Background: a robot's body is covered by a front and a rear half shell, each 2.7 mm thick. They meet at the sides with a 0.4 mm seam. A slot with round ends, 18 x 284 mm, is cut across the seam on each side. This part fills it and keeps the two thin edges level.

Requirements:
- Follow the shells' surface. Half width of the body at the seam: 138 mm at 117 below the slot's middle, 144 at 38 below, 142 at 41 above, 133 at 120 above. Past the slot's ends the same curve runs on through 123 at 196 below and 117 at 199 above. From the seam the surface leans inward by 2.5 degrees each way.
- The front shell is fitted first. The rear shell arrives from behind with this part already on it.
- Inside the shells, 20 mm to each side of the seam is free.
- It gets wiped and bumped, but carries no set load.
- Ten a year.

The face is curved along its length and has to sit flush, which would be slow to mill. Printed nylon powder gives the curve for nothing at ten a year, and paint gives the colour.

The visible face is 17.6 x 283.6 mm, so it has 0.2 mm of play round it in the slot. Printed nylon can stray by some 0.3%, which is 0.85 mm on this length, and the slot leaves only 0.4 mm in all. So each strip is tried in its slot before it is painted, and filed at the ends if it is too long. Behind the shells it widens to 34 x 300 mm and is 2.5 mm thick. That leaves an 8 mm lap on every side. The lap is glued to the rear shell, with 0.1 mm allowed for the glue, and lies loose behind the front one, where it stops the edge from sinking in.

That loose edge has to find its way behind a shell that is already in place. So the last 4 mm of each long edge falls away by 1.6 mm, as a ramp that slips under. Both edges have it, so that the same part fits either side of the robot, and the half width of 17 mm stays inside the free 20. Along the glued edge, the ramp leaves only the inner 4 mm of the lap close to the shell, and that strip of 4 mm is what the glue holds.

CAD program (CadQuery, mm):

```python
"""Side strip, drawn in its place on the robot's right side.

x runs forward from the seam, y to the left from the body's middle, and z up from the floor, so the slot's middle is at z = 484.
"""

import math
import cadquery as cq

SEAM = 0.4
GLUE = 0.1
BODY_ROWS = [(209, 149, 99), (288, 174, 123), (367, 186, 138), (446, 189, 144), (525, 185, 142), (604, 175, 133), (683, 160, 117)]
BODY_FULL, BODY_WALL = 3.4, 2.7
BODY_DRAFT = 2.5  # lets the half shells off their forming tool
STRIP_Z, STRIP_L, STRIP_W = 484, 284, 18  # alike on the left side
STRIP_BACK, STRIP_LAP, STRIP_RAMP = 2.5, 8, (4, 1.6)


def bulge(angle, fullness):
    """A point of an oval of size one: 2 is a circle, fuller ones are squarer."""
    c, s = math.cos(angle), math.sin(angle)
    r = (abs(c) ** fullness + abs(s) ** fullness) ** (-1 / fullness)
    return r * c, r * s


def body_arch(z, a, b, wall=0, way=1):
    """The front or rear half of the body's plan, so far inside; its sides lean in from the seam by the forming draft."""
    lean, points = math.tan(math.radians(BODY_DRAFT)) * a, []
    for u, v in (bulge((k - 8) * math.pi / 16, BODY_FULL) for k in range(17)):
        out = cq.Vector(abs(u) ** (BODY_FULL - 1) / a, math.copysign(abs(v) ** (BODY_FULL - 1), v) / b, 0).normalized()
        points.append(cq.Vector(way * (a * u - wall * out.x), way * ((b - lean * u) * v - wall * out.y), z))
    return cq.Edge.makeSpline(points, parameters=list(range(17)))


def body_plan(z, a, b, wall=0):
    return cq.Wire.assembleEdges([body_arch(z, a, b, wall), body_arch(z, a, b, wall, -1)])


def inset(rows, wall):
    """The same rows one wall further in."""
    out = []
    for k, (z, a, b) in enumerate(rows):
        low, high = rows[max(k - 1, 0)], rows[min(k + 1, len(rows) - 1)]
        slope = math.atan2(high[1] - low[1], high[0] - low[0])
        out.append((z + wall * math.sin(slope), a - wall * math.cos(slope), b - wall * math.cos(slope)))
    return out


def body_rows(wall):
    return [(z, a, b, a - inner) for (_, a, b), (z, inner, _) in zip(BODY_ROWS, inset(BODY_ROWS, wall))]


def body_skin(wall=0):
    return cq.Solid.makeLoft([body_plan(*row) for row in body_rows(wall)])


edge, (run, fall), wedges = STRIP_W / 2 + STRIP_LAP, STRIP_RAMP, []
for z, _, b, wall in body_rows(BODY_WALL + GLUE):
    start = b - wall - (edge - run) * math.tan(math.radians(BODY_DRAFT))
    points = [(0, -start - (edge - run) * fall / run, z), *[(side * (edge + 4 * run), 5 * fall - start, z) for side in (-1, 1)]]
    wedges.append(cq.Wire.makePolygon([cq.Vector(*p) for p in points], close=True))

# lies behind both shells, and its edges are ramps that slip behind the front one
back = (
    cq.Workplane("XZ", origin=(0, 0, STRIP_Z))
    .rect(STRIP_W + 2 * STRIP_LAP, STRIP_L + 2 * STRIP_LAP)
    .extrude(200)
    .edges("|Y")
    .fillet(STRIP_LAP)
    .intersect(cq.Workplane(obj=body_skin(BODY_WALL + GLUE)))
    .intersect(cq.Workplane(obj=cq.Solid.makeLoft(wedges)))
)
strip = (
    cq.Workplane("XZ", origin=(0, 0, STRIP_Z))
    .slot2D(STRIP_L - SEAM, STRIP_W - SEAM, 90)
    .extrude(200)
    .intersect(cq.Workplane(obj=body_skin()))
    .union(back)
    .cut(cq.Workplane(obj=body_skin(BODY_WALL + GLUE + STRIP_BACK)))
)

result = strip
```
